- Main pivot of parallel jaw pliers, joining two crossed levers for good.
- Heights are from the tool's mid-plane, along the pivot axis. The plates are all 2 mm thick:
  - upper outer plate, 7.3 to 9.3, hole 7 mm
  - two inner plates, 5.15 to 7.15 above and below, holes 7 mm
  - lower outer plate, −7.3 to −9.3, hole 6 mm
- The inner plates must swing 49° freely after assembly, without the stack being clamped.
- Between the inner plates, the closed jaws leave a round space of 4 mm radius. As the jaws open, its edges pass 3.72 mm from the pivot axis.
- Worst load: 5,700 N across the axis, from the inner plates to the outer ones.
- Greased, indoors, 100 strokes a day.
- It goes in from above; both ends can be reached by tools.
- Yearly need: 5,000.

A plain rivet would pull the four plates together and lock the joint. This one has a shoulder that lands on the lower outer plate, so setting the tail clamps that plate only. The shank is 16.8 mm long under the head, which leaves 0.2 mm above the upper plate.

The shank is 6.88 mm, for 0.12 play in the 7 mm holes and 0.28 mm to the jaws where they pass closest. The inner plates press on it with 5,700/(4 × 6.88) = 207 MPa at worst, which greased soft steel should bear; wear is to be tested.

The tail must upset without cracking, so I use C10C, cold-headed and zinc plated. The tail is 5.94 mm and is set to a head of 8.5 × 1.4 mm. The domed top head is 9.5 mm across. A small lead-in at the shoulder helps the shank through the three larger holes.

CAD program (OpenSCAD, mm):

```openscad
// Rivet. Shouldered, so that setting the tail clamps the lower outer plate only.
//
// Drawn as set. Before that the tail is straight, and about 4.8 mm long from the shoulder.

$fn = 96;

PIVOT_D = 7;
RIVET_PLAY = 0.12;
SIDE_PLAY = 0.15;
HEAD_PLAY = 0.2;
JAW_T = 10;
SHEET = 2;
JOGGLE = SHEET + SIDE_PLAY;
// the rivet's head
HEAD_D = 9.5;
HEAD_H = 1.6;
HEAD_RIM = 0.6;
// the rivet's tail and its set head
TAIL_D = 6;
TAIL_PLAY = 0.06;
SET_D = 8.5;
SET_H = 1.4;
// a lead-in at the rivet's shoulder
LEAD_W = 0.15;
LEAD_H = 0.4;
CHEEK_Z = JAW_T / 2 + SIDE_PLAY;  // an inner plate's inner face
HUMP_Z = CHEEK_Z + JOGGLE;

top = HUMP_Z + SHEET + HEAD_PLAY;
low = -HUMP_Z - SHEET;
shank = (PIVOT_D - RIVET_PLAY) / 2;
tail = (TAIL_D - TAIL_PLAY) / 2;

// the head's dome: its radius, and the angle from its crown to its rim
dome_h = HEAD_H - HEAD_RIM;
dome_r = (pow(HEAD_D / 2, 2) + pow(dome_h, 2)) / (2 * dome_h);
dome_angle = asin(HEAD_D / 2 / dome_r);

set_r = SET_H - HEAD_RIM;  // the fillet around the set head

// points on an arc around c, from angle a to angle b
function arc(c, r, a, b, steps = 24) = [
    for (i = [0:steps])
        let (t = a + (b - a) * i / steps)
        c + r * [cos(t), sin(t)]
];

rotate_extrude()
    polygon(concat(
        [
            [HEAD_D / 2, top],
            [shank, top],
            [shank, LEAD_H - HUMP_Z],
            [shank - LEAD_W, -HUMP_Z],
            [tail, -HUMP_Z],
            [tail, low],
            [SET_D / 2, low],
        ],
        arc([SET_D / 2 - set_r, low - SET_H + set_r], set_r, 0, -90),
        [[0, low - SET_H]],
        arc([0, top + HEAD_H - dome_r], dome_r, 90, 90 - dome_angle)
    ));
```
